One press on this button must cut the quadcopter's motors, so it can't jam, fall out or hold the switch down by itself.

It works a push switch on the board below. On the switch's axis, with heights from the floor: the switch's body ends at z 30.3; its stem is 2.5 mm across, ends at z 34.3 and travels 0.25 mm. Its top face is flat to a diameter of 2.1 mm. The cover above has a 5.1 mm hole. Round the hole, inside, a collar 6.8 mm across ends at z 36.5, and the cover's outer skin is at about z 39. The button is stood on the switch before the cover goes on.

Assume a hand may lean on it with 20 N. 30,000 a year.

It is a small ABS cap, injection moulded, that floats between switch and cover and needs no fastening.

A socket 2.7 mm wide slips 2.3 mm down over the stem and keeps the cap upright. The stem bears on a ring-shaped seat at z 34.3. Under 20 N that ring, 1.7 to 2.1 mm across, sees about 17 MPa, which ABS can take.

A flange 6.4 mm across is too big for the cover's hole and keeps the cap in. Its top is at z 36.0, half a millimetre below the collar, so the tolerances of board, switch and cover can add up without pressing the switch. The body is 4.6 mm in a 5.1 mm hole, loose enough not to jam.

The top, at z 38.9, is about flush with the skin, so it isn't knocked by accident. The cap ends at z 32, well above the switch's body. The inside is cored out, leaving a 1.2 mm top.

The model, in CadQuery:

```python
"""Power button."""

import cadquery as cq

WALL = 0.9
BUTTON_D = 4.6
BUTTON_Z = 32
BUTTON_FLANGE = 35.1
BUTTON_TOP = 38.9
BOARD_Z, BOARD_T = 26.5, 0.8  # the underside of the switch's board, and its thickness
BOARD_TOP = BOARD_Z + BOARD_T
SWITCH_H = 7
SWITCH_STEM = 2.5


def make_button():
    """A hollow cap, flush with the crown. It floats between the switch's stem and the canopy, so that no sum of tolerances presses the switch"""
    r, bore, seat = BUTTON_D / 2, SWITCH_STEM / 2 + 0.1, BOARD_TOP + SWITCH_H
    profile = [
        (bore + 0.25, BUTTON_Z),
        (r + 0.1, BUTTON_Z),
        (r + 0.16, BUTTON_FLANGE),
        (r + 0.9, BUTTON_FLANGE),
        (r + 0.9, BUTTON_FLANGE + WALL),
        (r, BUTTON_FLANGE + WALL),
        (r - 0.04, BUTTON_TOP),
        (0, BUTTON_TOP),
        (0, BUTTON_TOP - 1.2),
        (bore - 0.56, BUTTON_TOP - 1.2),
        (bore - 0.5, seat),
        (bore, seat),
        (bore, BUTTON_Z + 0.3),
    ]
    return (
        cq.Workplane("XZ")
        .polyline(profile)
        .close()
        .revolve(360, (0, 0, 0), (0, 1, 0))
        .faces(">Z")
        .edges()
        .fillet(0.4)
    )


result = make_button()
```
